The top of a covered lifting column needs a lid. From the column's axis, the cover's outline has corners at (-164, 0), (-138, ±203), (92, ±182) and (244, 0), rounded by 1050, 60, 400 and 76 mm, and a 1.9 mm wall runs round it, flush with the lid's top. The lid rests on the mast's 15.9 mm thick top plate, which spans x = -95 to 92 and y = ±105. A high-strength M16 lifting eye, rated for 1 t at any angle and with a 35 mm shoulder, screws through the lid into that plate at (-51, 0) and carries the whole machine, 749 kg. The upper bellows hangs from the wall and weighs about 2 kg. The lid must come off for service. Dust settles on it indoors. Annual quantity: 60.

The hoisting load goes from the eye's thread straight into the mast. The lid is only squeezed under the eye's shoulder, so it can be plain sheet: 3.04 mm DC01, laser cut.

Its edge is set in by 1.9 mm, so the wall fits round it with both tops level. The wall is welded on, and the two are powder coated together.

Four 9 mm holes at (-76, ±70) and (49, ±95) take M8 screws into the mast's top plate. They lie near that plate's corners, so the lid cannot rock, and it comes off from above once these screws, the eye and the bellows' screws are out. The eye passes through a 17.5 mm hole, which leaves almost 9 mm of seat under its shoulder all round. The lid also has two M6 threads toward one side. Short M6 screws plug the threads. No cable passes through the lid, so it has no slot: even one of 26 × 6 mm would let dust fall into the column.

The model, in build123d:

```python
"""Cap plate."""

import math
from typing import NamedTuple
from build123d import *

T_SHEET = 1.9
T_PANEL = 3.04
PITCH = {3: 0.5, 4: 0.7, 5: 0.8, 6: 1.0, 8: 1.25, 10: 1.5, 12: 1.75, 16: 2.0}
CORE = {3: 2.5, 4: 3.3, 5: 4.2, 6: 5.0, 8: 6.8, 10: 8.5, 12: 10.2, 16: 14.0}
CLEAR = {3: 3.4, 4: 4.5, 5: 5.5, 6: 6.6, 8: 9.0, 10: 11.0, 12: 13.5, 16: 17.5}
DRILL_POINT = 140
DOWN = (0, 0, -1)


class Holes(NamedTuple):
    """Equal holes that start at the points `at` and run along `way`."""
    kind: str
    d: float
    depth: float
    way: tuple
    at: list
    through: bool = True
    sink: tuple = ()
    pitch: float = 0


def tapped(m, depth, way, at, through=False, pitch=0):
    return Holes("tap", m, depth, way, at, through, pitch=pitch or PITCH[m])


def plain(d, depth, way, at, through=True):
    return Holes("drill", d, depth, way, at, through)


def core_of(row):
    return CORE[row.d] if row.pitch == PITCH.get(row.d) else row.d - row.pitch


def at_z(z, points):
    return [(x, y, z) for x, y in points]


COLUMN_PLAN = [(-164, 0, 1050), (-138, -203, 60), (92, -182, 400), (244, 0, 76), (92, 182, 400), (-138, 203, 60)]
COLUMN_TOP = 1995
EYE_X, CAP_SCREWS = -51, [(-76, -70), (-76, 70), (49, -95), (49, 95)]
CAP_PLUGS = [(-39, 173), (49, 143)]


class Bend(NamedTuple):
    start: Vector
    end: Vector
    centre: Vector
    radius: float
    turn: float


def inset(plan, by):
    """The anticlockwise plan [(x, y, radius)], moved inward."""
    moved = []
    for k, (x, y, r) in enumerate(plan):
        here = Vector(x, y)
        a, b = (here - Vector(plan[k - 1][:2])).normalized(), (Vector(plan[(k + 1) % len(plan)][:2]) - here).normalized()
        shift = (Vector(-a.Y, a.X) + Vector(-b.Y, b.X)) * (by / (1 + a.dot(b)))
        moved.append((x + shift.X, y + shift.Y, max(r - by * math.copysign(1, a.cross(b).Z), 0) if r else 0))
    return moved


def bends(plan):
    """The arc that rounds each corner of a plan."""
    arcs = []
    for k, (x, y, r) in enumerate(plan):
        here = Vector(x, y)
        a, b = (here - Vector(plan[k - 1][:2])).normalized(), (Vector(plan[(k + 1) % len(plan)][:2]) - here).normalized()
        turn = math.atan2(a.cross(b).Z, a.dot(b))
        run = r * math.tan(abs(turn) / 2)
        start = here - a * run
        arcs.append(Bend(start, here + b * run, start + Vector(-a.Y, a.X) * math.copysign(r, turn), r, math.degrees(turn)))
    return arcs


def outline(plan, plane=Plane.XY):
    """The sketch of a plan with its corners rounded."""
    arcs = bends(plan)
    with BuildSketch(plane) as sketch:
        with BuildLine():
            for arc, following in zip(arcs, arcs[1:] + arcs[:1]):
                if arc.radius:
                    RadiusArc(arc.start, arc.end, -math.copysign(arc.radius, arc.turn))
                Line(arc.end, following.start)
        make_face()
    return sketch.sketch


def level(z):
    return Plane.XY.offset(z)


CAP_PLUG_HOLES = tapped(6, T_PANEL, DOWN, at_z(COLUMN_TOP, CAP_PLUGS), True)


def turned(profile, plane=Plane.XZ):
    """The sketch of a half section [(radius, z)], to be revolved about z."""
    with BuildSketch(plane) as sketch:
        Polygon(*profile, align=None)
    return sketch.sketch


def drill_tool(row):
    """What one hole of the row takes away, along z."""
    r, end = row.d / 2, row.depth
    profile = [(0, -0.01), *([(row.sink[0] / 2, -0.01), (row.sink[0] / 2, row.sink[1]), (r, row.sink[1])] if row.sink else [(r, -0.01)]), (r, end + 0.01 * row.through)]
    if row.kind != "drill" and not row.through:
        r, end = (core_of(row) / 2, end + 3 * row.pitch) if row.pitch else (round(row.d) / 2 - 0.1, end + 2)
        profile += [(r, row.depth), (r, end)]
    profile.append((0, end + (0.01 if row.through else r / math.tan(math.radians(DRILL_POINT / 2)))))
    with BuildPart() as tool:
        revolve(turned(profile), Axis.Z)
    return tool.part


def drill(*rows):
    """Cuts the holes into the part that is being built."""
    add([Plane(p, z_dir=row.way).location * tool for row in rows for tool in [drill_tool(row)] for p in row.at], mode=Mode.SUBTRACT)


with BuildPart() as plate:
    extrude(outline(inset(COLUMN_PLAN, T_SHEET), level(COLUMN_TOP - T_PANEL)), T_PANEL)
    drill(CAP_PLUG_HOLES, plain(CLEAR[8], T_PANEL, DOWN, at_z(COLUMN_TOP, CAP_SCREWS)), plain(CLEAR[16], T_PANEL, DOWN, [(EYE_X, 0, COLUMN_TOP)]))

result = plate.part
```
